- Job: carries a servo motor on its machine, and holds the shaft's front bearing and seal. Distances run rearward from the mounting face.
- Machine: 80 mm locating hole; four M6 threads on a 100 mm circle, screwed from the motor's side.
- Seal 17 × 30 × 7 mm, flush with the mounting face.
- Bearing 17 × 40 × 12 mm, from 11 to 23 mm, held both ways.
- Motor housing: front face at 43.5 mm, bore 75 mm, four M5 threads on a 98 mm circle in line with the M6 ones. An 80 × 2 mm O-ring seals this joint.
- Winding head: 68.4 mm across, reaches forward to 43 mm; keep 1 mm clear.
- Loads: 473 N radially at the bearing, 120 N axially, 14 N m.
- Room: 105 mm square. Hosed surroundings.
- 1,000 a year.

Both sets of screws lie in line and go in behind the flange, so the shield is a flange and a rear plate, each 7.5 mm thick, with a neck between them. The 28.5 mm gap admits an M5 × 20 bolt, 23.5 mm long with its head. Four flats on the neck, 82 mm apart, give bolts and spanner more room.

At 1,000 a year I sand cast it in A356. The gap would lock in a mould that opens along the axis, so the mould parts through two corners of the square. The square's sides then slope at 45 degrees to the pull and need no draft. The faces of the flange and the rear plate, and the two flats at the parting, lie along the pull, and would tear the sand if they had none. So each of these two flats falls away at 1 degree from a ridge at the parting. The ridges are 82 mm apart, so the bolts keep their room. On the faces the pattern has 1 mm of stock at the corners furthest from the parting. The same draft adds 58 × tan 1° = 1 mm on the way in, which makes 2 mm at the parting. The faces are then turned flat and to size, so the model, which is the finished shield, shows the draft on the flats but no stock.

The bearing sits in a hub with a 6 mm wall, between a shoulder and a circlip groove. A 9 mm web ties the hub to the neck. The rear spigot is bored to 71 mm, which leaves 1.3 mm round the winding. The O-ring groove ends at 85.4 mm, inside the bolt holes.

The model, in CadQuery:

```python
"""Front shield. z = 0 is the mounting face and z runs forward, so distances rearward are negative.

Its corners lie on x and y: the casting is parted through the two on x.
"""

import math

import cadquery as cq

FRAME = 92
CORNER_D = 110
TIE_CIRCLE = 98
TIE_HOLE = 5.5
LEAD_IN = 0.5
ROOT_R = 0.4  # turned inside corners
SPIGOT_L = 3
SPIGOT_PLAY = 0.04
O_RING_D = 80
O_GROOVE_W, O_GROOVE_DEPTH = 2.7, 1.5
SHIELD_L = 43.5
FLANGE_D, FLANGE_T, PLATE_T = 116, 7.5, 7.5
MOUNT_CIRCLE, MOUNT_HOLE = 100, 7
PILOT_D, PILOT_BORE, PILOT_H = 80, 70, 3
NECK_FRONT_D, NECK_REAR_D, NECK_R = 83.5, 85, 2.5
NECK_FLATS, NECK_FLAT_MARGIN = 82, 3.5
DRAFT = 1  # degrees; the pattern also has it on the faces, over 1 mm of stock, and turning takes both off
SEAL_D = 30
SEAL_W = 7
SEAL_STOP_D = 27
SHIELD_WALL, SHIELD_CAVITY_D, CAST_R = 9, 70, 3
HEAD_RECESS_D, HEAD_RECESS_L = 71, 7  # the spigot is bored, so that the cast skin stays clear of the winding head
FRONT_HUB_D, FRONT_HUB_END = 52, -29
FRONT_BEARING = (17, 40, 12)  # 6203, sealed, in an H6 seat: bore, outside, width
FRONT_BEARING_Z, FRONT_SHOULDER_D = -11, 34
BORE_CLIP_GROOVE_D = 42.5
BORE_CLIP_GROOVE_W = 1.85
FRONT_BEARING_BACK = FRONT_BEARING_Z - FRONT_BEARING[2]
FRONT_SEAT_D = 75


def half_section(points):
    """The (radius, z) section of a round piece; a third number rounds that corner."""
    corners = [p[:2] for p in points]
    section = cq.Sketch().polygon(corners + corners[:1])
    for u, v, radius in (p for p in points if len(p) == 3):
        section = section.reset().vertices(cq.selectors.NearestToPointSelector((u, v, 0))).fillet(radius)
    return cq.Workplane("XZ").placeSketch(section.reset())


def ring_section(inside, outside, z0, z1):
    return half_section([(inside / 2, z0), (outside / 2, z0), (outside / 2, z1), (inside / 2, z1)])


def frame_plate(corner_d, z, thickness):
    """A plate with the square of the frame, its corners turned off."""
    plane = cq.Workplane("XY", origin=(0, 0, z))
    return plane.polygon(4, FRAME * math.sqrt(2)).extrude(thickness).intersect(
        cq.Workplane("XY", origin=(0, 0, z)).circle(corner_d / 2).extrude(thickness))


def o_groove(z, way):
    return ring_section(O_RING_D, O_RING_D + 2 * O_GROOVE_W, z, z + way * O_GROOVE_DEPTH)


def spigot(diameter, z, way):
    """Corners of a spigot that stands on the face at z, from its tip to its root."""
    r, tip = diameter / 2, z + way * SPIGOT_L
    return [(r - LEAD_IN, tip), (r, tip - way * LEAD_IN), (r, z, ROOT_R)]


SHIELD_FRONT_BORE = [(PILOT_BORE / 2 + LEAD_IN, PILOT_H), (PILOT_BORE / 2, PILOT_H - LEAD_IN), (PILOT_BORE / 2, 0, ROOT_R),
                     (SEAL_D / 2 + LEAD_IN, 0), (SEAL_D / 2, -2 * LEAD_IN), (SEAL_D / 2, -SEAL_W, ROOT_R), (SEAL_STOP_D / 2, -SEAL_W)]
SHIELD_REAR_BORE = [(FRONT_BEARING[1] / 2 + LEAD_IN, FRONT_HUB_END), (FRONT_BEARING[1] / 2, FRONT_HUB_END + LEAD_IN),
                    (FRONT_BEARING[1] / 2, FRONT_BEARING_Z, ROOT_R), (FRONT_SHOULDER_D / 2, FRONT_BEARING_Z),
                    (FRONT_SHOULDER_D / 2, -SHIELD_WALL, ROOT_R), (SEAL_STOP_D / 2, -SHIELD_WALL)]
SHIELD_CAVITY = [(SHIELD_CAVITY_D / 2, -SHIELD_WALL, CAST_R), (FRONT_HUB_D / 2, -SHIELD_WALL, CAST_R)]
SHIELD_TIP = -SHIELD_L - SPIGOT_L
HEAD_RECESS = [(HEAD_RECESS_D / 2 + LEAD_IN, SHIELD_TIP), (HEAD_RECESS_D / 2, SHIELD_TIP + LEAD_IN),
               (HEAD_RECESS_D / 2, SHIELD_TIP + HEAD_RECESS_L, ROOT_R), (SHIELD_CAVITY_D / 2, SHIELD_TIP + HEAD_RECESS_L + LEAD_IN)]


def shield_neck():
    """The neck with its two fillets, between the flange and the rear plate."""
    front, rear, reach = -FLANGE_T, -SHIELD_L + PLATE_T, FRAME / 2 - 0.5
    return half_section([(0, front + 2), (reach, front + 2), (reach, front), (NECK_FRONT_D / 2, front, NECK_R),
                         (NECK_REAR_D / 2, rear, NECK_R), (reach, rear), (reach, rear - 2), (0, rear - 2)])


def neck_flat():
    """What is taken off the neck, on the side of +x, to clear a bolt."""
    front, rear, flat = -FLANGE_T - NECK_FLAT_MARGIN, -SHIELD_L + PLATE_T + NECK_FLAT_MARGIN, NECK_FLATS / 2
    return (
        cq.Workplane("XZ")
        .polyline([(flat + 2, front + 1), (flat, front - 1), (flat, rear + 1), (flat + 2, rear - 1)])
        .close()
        .extrude(NECK_FLATS / 4 + 2, both=True)
    )


shield = (
    frame_plate(FLANGE_D, 0, -FLANGE_T)
    .union(frame_plate(CORNER_D, -SHIELD_L, PLATE_T))
    .union(shield_neck().revolve())
)
for turn in (DRAFT, -DRAFT, 90):  # at the parting two cuts meet in a ridge, and fall away from it with draft
    for angle in (turn, turn + 180):
        shield = shield.cut(neck_flat().rotate((0, 0, 0), (0, 0, 1), angle))

pilot = half_section([(0, PILOT_H), *spigot(PILOT_D, 0, 1), (PILOT_D / 2 + 1, 0), (PILOT_D / 2 + 1, -1), (0, -1)]).revolve()
rear_spigot = half_section([(0, SHIELD_TIP), *spigot(FRONT_SEAT_D - SPIGOT_PLAY, -SHIELD_L, -1), (PILOT_D / 2, -SHIELD_L),
                            (PILOT_D / 2, 1 - SHIELD_L), (0, 1 - SHIELD_L)]).revolve()
bore = half_section([(0, PILOT_H), *SHIELD_FRONT_BORE, *SHIELD_REAR_BORE[::-1], (FRONT_HUB_D / 2, FRONT_HUB_END),
                     *SHIELD_CAVITY[::-1], *HEAD_RECESS[::-1], (0, SHIELD_TIP)]).revolve()
clip_groove = ring_section(FRONT_SHOULDER_D, BORE_CLIP_GROOVE_D, FRONT_BEARING_BACK - BORE_CLIP_GROOVE_W, FRONT_BEARING_BACK).revolve()
mount_holes = cq.Workplane("XY").polarArray(MOUNT_CIRCLE / 2, 0, 360, 4).circle(MOUNT_HOLE / 2).extrude(-FLANGE_T)
tie_holes = (
    cq.Workplane("XY", origin=(0, 0, -SHIELD_L))
    .polarArray(TIE_CIRCLE / 2, 0, 360, 4)
    .circle(TIE_HOLE / 2)
    .extrude(PLATE_T)
)

result = (
    shield.union(pilot)
    .union(rear_spigot)
    .cut(bore)
    .cut(clip_groove)
    .cut(o_groove(-SHIELD_L, 1).revolve())
    .cut(mount_holes)
    .cut(tie_holes)
)
```
